This is the telescopic handle of a hand truck that lies back on its tracks on stairs: two legs, 365 mm apart, slide in guides whose tops are 750 mm above the floor and which narrow to 18.1 by 29.2 mm, the long way fore and aft, at their lower ends, 692 mm above it. The legs' ends travel from 54 to 588 mm above the floor, where the grip must reach 1,300 mm or more and take 340 N fore or aft; 6.35 mm lock pins enter from between the legs, 668.7 mm above the left leg's end and 649.6 above the right one's at the lowest setting, and again 184, 359 and 534 mm further down the legs. Slides are pinned to each leg by 4 mm pins, 10 and 93.7 mm above its end, and a switch pod sits on the middle of the grip with two M4 screws 29 mm apart and a 4.4 mm lead between them.

One flat-oval tube, 17.5 by 28.6 mm with a 2 mm wall, forms legs and grip without a joint. Its long side lies fore and aft, against the pull: 170 N a leg × 753 mm ÷ 822 mm³ = 156 MPa at the guides' narrow ends. 6061 is bent in the softer T4 temper on a mandrel, at 55 mm radius, and then aged to T6.

The legs stay straight for 711 mm. With the handle lowered, the guides reach 696 mm up them, so the bend never enters. Above that the tube is cranked 27 degrees forwards, which lifts the grip away from the steps when the truck lies back. Extended, the grip stands at 1,445 mm.

The 7 mm lock holes pierce only the inner walls, near the neutral axis, where they cost little strength. In the grip, the pod's screws clamp the upper wall alone, through 8 mm access holes below, so tightening them can't flatten the tube. The lead has its own holes between them.

The part in CadQuery (millimetres):

```python
"""Handle, drawn 184 mm above its lowest setting. z = 0 is the floor, y points towards the operator and x to the operator's left."""

from math import cos, radians, sin
import cadquery as cq

SIDES = RIGHT, LEFT = -1, 1
CLEAR = {3: 3.4, 4: 4.5, 5: 5.5, 6: 6.6}  # clearance holes
UPRIGHT_X = 182.5
UPRIGHT_H = 747
BAR_Z = 713.5
LEG_W, LEG_D, LEG_WALL, BEND_R = 17.462, 28.575, 2, 55
CRANK_Z, CRANK_ANGLE, CRANK_L = 963, 27, 148
HANDLE_DOWN, HANDLE_MID, HANDLE_UP, LOCK_HOLE = 184, 175, 350, 7
GUIDE_L = 55
SLIDER_L = 20
SLIDER_PIN = 4
LOCK_MODULE = 0.8
LOCK_TEETH = 18
LOCK_R = LOCK_MODULE * LOCK_TEETH / 2
ROD_D = 6.35
ROD_OFFSET = LOCK_R + ROD_D / 2 - LOCK_MODULE
POD_SCREW_X = 14.5
KEY_HOLE = 8
LEAD_HOLE = 7
TOE_Z = 48
TOE_ROD_D = 12.7
LEG_Z = TOE_Z + TOE_ROD_D / 2 + HANDLE_DOWN  # as drawn; 184 lower, the legs land on a 12.7 mm rod across the truck, its axis 48 above the floor
SLIDER_Z = (LEG_Z, UPRIGHT_H - GUIDE_L - HANDLE_UP - SLIDER_L)
BUSH_HOLE = 10

CRANK = cq.Plane(
    origin=(0, 0, CRANK_Z),
    xDir=(1, 0, 0),
    normal=(0, -sin(radians(CRANK_ANGLE)), cos(radians(CRANK_ANGLE))),
)
HEAD = cq.Plane(origin=CRANK.toWorldCoords((0, 0, CRANK_L)), xDir=CRANK.xDir, normal=CRANK.zDir)


def rod_z(side):
    """Height of a leg's lock pin: the left one lies 9.6 mm above BAR_Z, the right one as far below it."""
    return BAR_Z + side * ROD_OFFSET


def leg_holes(side):
    return [rod_z(side) - lift for lift in (-HANDLE_DOWN, 0, HANDLE_MID, HANDLE_UP)]


POD_HOLES = [(-POD_SCREW_X, CLEAR[4], KEY_HOLE), (0, LEAD_HOLE, BUSH_HOLE), (POD_SCREW_X, CLEAR[4], KEY_HOLE)]

top = HEAD.origin.toTuple()[1:]
path = cq.Wire.makePolygon(
    [
        cq.Vector(*p)
        for p in (
            (-UPRIGHT_X, 0, LEG_Z),
            (-UPRIGHT_X, 0, CRANK_Z),
            (-UPRIGHT_X, *top),
            (UPRIGHT_X, *top),
            (UPRIGHT_X, 0, CRANK_Z),
            (UPRIGHT_X, 0, LEG_Z),
        )
    ]
).fillet(BEND_R)

# Flat oval tube, its long way along y
handle = (
    cq.Workplane("XY", origin=(-UPRIGHT_X, 0, LEG_Z))
    .slot2D(LEG_D, LEG_W, 90)
    .slot2D(LEG_D - 2 * LEG_WALL, LEG_W - 2 * LEG_WALL, 90)
    .sweep(path)
)

for side in SIDES:
    leg = cq.Workplane("YZ", origin=(side * UPRIGHT_X, 0, 0))
    lock_holes = leg.pushPoints([(0, z) for z in leg_holes(side)]).circle(LOCK_HOLE / 2).extrude(-side * LEG_W)
    handle = handle.cut(lock_holes)

    leg = cq.Workplane("YZ", origin=(side * UPRIGHT_X, 0, 0))
    pin_holes = (
        leg.pushPoints([(0, z + SLIDER_L / 2) for z in SLIDER_Z])
        .circle(SLIDER_PIN / 2)
        .extrude(LEG_W, both=True)
    )
    handle = handle.cut(pin_holes)

for x, upper, lower in POD_HOLES:
    for up, d in ((1, upper), (-1, lower)):
        handle = handle.cut(cq.Workplane(HEAD).pushPoints([(x, 0)]).circle(d / 2).extrude(up * LEG_W))

result = handle
```
